- Chassis-side half of a mecanum wheel for a small indoor car; it takes the drive. Datum: wheel's middle, z toward the chassis.
- Drive: a hexagon 6.7 mm across flats, 10 mm long, narrowing by 0.6° a side from a 9 mm shoulder that bears at z = 8. Torque 0.08 N m.
- Nine rollers, 40° apart. The first crosses (24.4, 0, 0) along (0, 0.71, 0.71). Barrels 11.8 mm, 8.8 at the ends, 26.2 long; pins 1.6 × 32, already standing in the outer half.
- Outer half: floor at z = −2.3; five bosses, 4.7 mm at the floor, at radius 14, the first on +x, ending at z = 3.5; peg 2.6 mm at (−9, 0), ending at z = 3.
- Five 2.2 × 9.5 tapping screws from this side, heads 4.2 mm.
- Load: 10 N on one pin end.
- Room: radius 29.45 over the lobes; fixed screw heads at z = 17.1.
- Quantity: 40,000 a year.

This half must find nine standing pins at once, centre itself and pass on the torque. It is moulded in ABS, which gives all those surfaces in one shot.

A skirt reaches 3 mm past the wheel's middle and slides over the outer half's bosses with about 0.15 mm round them. A 2.75 mm hole then takes the peg and sets the angle. Only after that do the pins reach their seats, through slots whose walls flare by 12° to catch them.

The hexagon socket is 6.8 mm across flats and 10.3 mm long, in a 10.4 mm sleeve. That leaves about 1.25 mm of wall at the corners. The sleeve's end stops against the outer half's floor.

A recess of 17.1 mm radius, with its floor at z = 8, gives room for the shoulder, the screw heads and a driver. The heads seat at z = 5.8 on 2.3 mm of plastic, so 7.2 mm of screw enters the bosses. The face ends at z = 15.3, 1.8 mm from the fixed heads.

The part in CadQuery (millimetres):

```python
"""Inner hub right."""

import math
import cadquery as cq

WHEEL_R = 30.3
DRAFT = 1
LEAD_IN = 0.3
ROLLERS, ROLLER_ANGLE = 9, 45
ROLLER_D = 11.8
ROLLER_END_D = 8.8
ROLLER_AT = WHEEL_R - ROLLER_D / 2
CORE_L = 26.2
ROLLER_PIN_D = 1.6
ROLLER_PIN_L = 32
PIN_SEAT_W, PIN_FUNNEL = ROLLER_PIN_D + 0.06, 12  # its slot, and the angle by which the walls flare to catch it
ROLLER_GAP = 0.7  # round the tread
LOBE_FACE = CORE_L / 2 + 0.15
HUB_HALF, CREST_R = 15.3, 18.7
HUB_PARTING = 10
LOBE_ROWS = {
    6.0: [(10, 22.6), (13, 23.8), (15.5, 25.6), (18.5, 26.6), (22, 27.1), (26, 27.2), (30, 26.6), (35, 24.9), (40, 23.3), (46, 22.6)],
    7.2: [(10, 23.4), (12.8, 24.7), (15.2, 26.5), (18.2, 27.5), (22, 27.8), (26, 27.6), (30, 26.9), (35, 25.4), (40, 24.1), (46, 23.4)],
    8.4: [(10, 24.1), (12.5, 25.5), (14.5, 27.5), (17.7, 28.5), (21.7, 28.7), (26, 28.5), (30, 27.5), (35, 26.0), (40, 24.9), (46, 24.1)],
    10.0: [(10, 24.5), (12.3, 26.0), (14, 28.0), (17.3, 29.0), (21.7, 29.2), (26, 29.0), (30, 28.3), (35, 26.8), (40, 25.5), (46, 24.7)],
    11.5: [(10.5, 24.2), (13, 25.6), (14.4, 27.6), (17.5, 28.6), (21.8, 28.9), (26, 28.7), (30, 27.9), (34.5, 26.1), (39.5, 24.8), (46, 24.2)],
    12.8: [(11.5, 23.3), (14.5, 24.4), (15.6, 26.3), (18.4, 27.6), (22.5, 28.1), (26.7, 27.7), (30.7, 26.5), (34.3, 24.6), (39, 23.4), (46, 23.2)],
    13.8: [(12.5, 22.1), (16.6, 23.0), (17.8, 24.9), (20.2, 26.3), (23.8, 26.8), (27.7, 26.2), (31.2, 24.8), (34.2, 22.9), (39, 22.1), (46, 22.0)],
    14.5: [(13, 20.9), (18.6, 21.4), (20.4, 23.1), (22.5, 24.5), (25.4, 25.0), (28.6, 24.4), (31.4, 22.9), (34.2, 21.4), (39.5, 20.9), (46, 20.9)],
    14.95: [(13.5, 19.9), (18.5, 20.0), (22, 20.5), (24.6, 21.1), (27.2, 21.3), (29.8, 21.0), (32.5, 20.4), (36, 20.0), (41, 19.9), (47, 19.9)],
    HUB_HALF: [(14 + 4 * k, CREST_R) for k in range(10)],
}
HUB_WALL = 1.3
OUTER_FLOOR = 3.6
INNER_RECESS_R, INNER_FLOOR = 17.1, 8
CORING = (19.4, 12.8, 21.8)  # groove behind the lobes: radius and height of its floor, radius of its mouth
LOBE_POCKET = (21.5, 32.5, 4.8, 12)  # cores each lobe out: radius, angle, diameter, height of its floor
POCKET_MOUTH = (21, 18, 3.9, 9.8)  # opens the pocket toward the roller: radius, angle, width, height of its floor
HUB_SCREWS, HUB_SCREW_R, HUB_SCREW_Z, HUB_JOINT = 5, 14, 5.8, 3.5
SKIRT_R = 16.4
HUB_PEG = (9, 2.6, -3)  # radius, diameter, end; it clocks the halves before the pins reach their seats
COUPLING_AF = 6.7
COUPLING_TAPER = 0.6
HEX_PLAY = 0.1
SIDES = (-1, 1)


def lean(height, degrees=DRAFT):
    return height * math.tan(math.radians(degrees))


def polar(r, degrees):
    return r * math.cos(math.radians(degrees)), r * math.sin(math.radians(degrees))


def turned(points):
    """Revolves a section of (radius, z) about the z axis."""
    return cq.Workplane("XZ").polyline(points).close().revolve(360, (0, 0, 0), (0, 1, 0))


def post(places, d, start, end, draft=DRAFT):
    """Round bosses or cored holes along z, d across at start and narrowing toward end."""
    height = abs(end - start)
    base, along = cq.Vector(0, 0, start), cq.Vector(0, 0, end - start)
    if draft:
        body = cq.Solid.makeCone(d / 2, d / 2 - lean(height, draft), height, base, along)
    else:
        body = cq.Solid.makeCylinder(d / 2, height, base, along)
    return cq.Workplane("XY").pushPoints(places).eachpoint(lambda loc: body.moved(loc))


def countersink(places, d, z, into):
    """The lead-in of holes whose mouth is at z; into: 1 if they run toward +z, else -1."""
    return post(places, d + 4 * LEAD_IN, z - into * LEAD_IN, z + 2 * into * LEAD_IN, 45)


CENTRE = [(0, 0)]
ROLLER_PLACE = cq.Plane(origin=(ROLLER_AT, 0, 0), xDir=(1, 0, 0), normal=(0, *polar(1, ROLLER_ANGLE)))  # right-handed; its y points away from the lobe's face


def contour(z):
    points = [cq.Vector(*polar(r, a + k * 360 / ROLLERS), z) for k in range(ROLLERS) for a, r in LOBE_ROWS[z]]
    edge = cq.Edge.makeSpline(points, periodic=True, parameters=list(range(len(points) + 1)))
    return cq.Wire.assembleEdges([edge])


def lobe_skins():
    """The nine-lobed body below and above its widest contour."""
    return [cq.Solid.makeLoft([contour(z) for z in LOBE_ROWS if s * (z - HUB_PARTING) >= 0]) for s in SIDES]


def roller_room():
    """Room for one roller's end and its pin, open toward the other half; the closed halves hold the pin between their sockets' far walls."""
    far, half, end = 14, PIN_SEAT_W / 2, ROLLER_PIN_L / 2 + 0.15
    sections = []
    for s, r in ((-3, ROLLER_D / 2 + 0.1), (4.5, ROLLER_D / 2), (LOBE_FACE, ROLLER_END_D / 2)):
        r += ROLLER_GAP
        section = (
            cq.Workplane(ROLLER_PLACE)
            .workplane(offset=s)
            .moveTo(-r, 0)
            .threePointArc(polar(r, 225), (0, -r))
            .lineTo(far, -r)
            .lineTo(far, far)
            .lineTo(-r, far)
            .close()
        )
        sections.append(section.val())
    room = cq.Workplane(obj=cq.Solid.makeLoft(sections, True))

    flare = half + lean(6, PIN_FUNNEL)
    socket = (
        cq.Workplane(ROLLER_PLACE)
        .workplane(offset=LOBE_FACE - 1)
        .moveTo(-half, 0)
        .threePointArc((0, -half), (half, 0))
        .lineTo(half, half)
        .lineTo(flare, half + 6)
        .lineTo(-flare, half + 6)
        .lineTo(-half, half)
        .close()
        .extrude(end - LOBE_FACE + 1)
    )
    # the far wall stands upright behind the pin's tip, and flares toward the mouth
    _, y, z = ROLLER_PLACE.toWorldCoords((0, half, end)).toTuple()
    wall = (
        cq.Workplane("YZ")
        .polyline([(y, z + 3), (y, z - 1), (y + lean(5, PIN_FUNNEL), z - 6), (y + 8, z - 6), (y + 8, z + 3)])
        .close()
        .extrude(WHEEL_R)
    )
    socket = socket.cut(wall).union(room)
    face = socket.faces(cq.selectors.DirectionNthSelector(ROLLER_PLACE.zDir, -2)).val()
    mouth = max(face.innerWires(), key=lambda w: w.Length())
    return socket.newObject(mouth.Edges()).chamfer(LEAD_IN)


HUB_BOSSES = [polar(HUB_SCREW_R, k * 360 / HUB_SCREWS) for k in range(HUB_SCREWS)]
LOBE_POCKETS = [polar(LOBE_POCKET[0], LOBE_POCKET[1] + k * 360 / ROLLERS) for k in range(ROLLERS)]
HUB_PEGS = [(-HUB_PEG[0], 0)]
HUB_MEET = OUTER_FLOOR - HUB_WALL  # the outer half's floor lies on the inner half's sleeve


def lobed_ring():
    below, above = lobe_skins()
    ring = cq.Workplane(obj=below).union(cq.Workplane(obj=above))
    room = roller_room()
    for k in range(ROLLERS):
        ring = ring.cut(room.rotate((0, 0, 0), (0, 0, 1), k * 360 / ROLLERS))
    ring = ring.cut(post(LOBE_POCKETS, LOBE_POCKET[2], 5, LOBE_POCKET[3], 3))

    (px, py), (mx, my) = LOBE_POCKETS[0], polar(*POCKET_MOUTH[:2])
    slot = (
        cq.Workplane("XY", origin=((px + mx) / 2, (py + my) / 2, 5))
        .slot2D(math.hypot(mx - px, my - py) + POCKET_MOUTH[2], POCKET_MOUTH[2], math.degrees(math.atan2(my - py, mx - px)))
        .extrude(POCKET_MOUTH[3] - 5, taper=3)
    )
    for k in range(ROLLERS):
        ring = ring.cut(slot.rotate((0, 0, 0), (0, 0, 1), k * 360 / ROLLERS))
    return ring


def coring(inside):
    top_r, top, mouth = CORING
    return [(inside, 5), (mouth, 5), (top_r + 0.4, top - 0.8), (top_r - 0.3, top), (inside + 0.15, top)]


def hex_plug(play, start, end):
    """The coupling's hexagon, narrowing from start down to end."""
    return (
        cq.Workplane(cq.Plane(origin=(0, 0, start), xDir=(1, 0, 0), normal=(0, 0, -1)))
        .polygon(6, (COUPLING_AF + play) / math.cos(math.pi / 6))
        .extrude(start - end, taper=COUPLING_TAPER)
    )


def inner_hub():
    """The origin is the wheel's middle, with z toward the chassis. OUTER_FLOOR, HUB_MEET and the end in HUB_PEG are counted the other way."""
    r, under = INNER_RECESS_R, INNER_FLOOR - HUB_WALL
    hub = (
        lobed_ring()
        .cut(turned(coring(r + 1.1)))
        .cut(post(CENTRE, 2 * r + 2.4, 5, under, 0))
        # skirt, which centres the outer half by its screw bosses
        .union(turned([(SKIRT_R, under), (SKIRT_R + 0.1, LEAD_IN - 3), (SKIRT_R + 0.1 + LEAD_IN, -3), (SKIRT_R + 1.05, -3), (SKIRT_R + 1.2, under)]))
        .cut(turned([(0, INNER_FLOOR), (r - 0.8, INNER_FLOOR), (r - 0.2, INNER_FLOOR + 0.6), (r, HUB_HALF - 0.4), (r + 0.5, HUB_HALF + 0.1), (0, HUB_HALF + 0.1)]))
        .union(post(CENTRE, 10.4, under, -HUB_MEET))
        .union(post(HUB_BOSSES, 6.5, under, HUB_JOINT))
        .union(post(HUB_PEGS, HUB_PEG[1] + 2.6, under, -HUB_MEET))
        .cut(post(HUB_PEGS, HUB_PEG[1] + 0.15, -HUB_MEET, under, 0.5))
        .cut(countersink(HUB_PEGS, HUB_PEG[1] + 0.15, -HUB_MEET, 1))
        .cut(post(HUB_BOSSES, 4.5, INNER_FLOOR + 1, HUB_SCREW_Z))
        .cut(post(HUB_BOSSES, 2.4, HUB_JOINT, HUB_SCREW_Z, 0))
        .cut(hex_plug(HEX_PLAY, INNER_FLOOR, -HUB_MEET))
    )
    centre = cq.Vector(0, 0, INNER_FLOOR)
    mouth = hub.edges("%LINE").filter(lambda e: (e.Center() - centre).Length < COUPLING_AF / 2 + HEX_PLAY)
    return mouth.chamfer(LEAD_IN)


result = inner_hub()
```
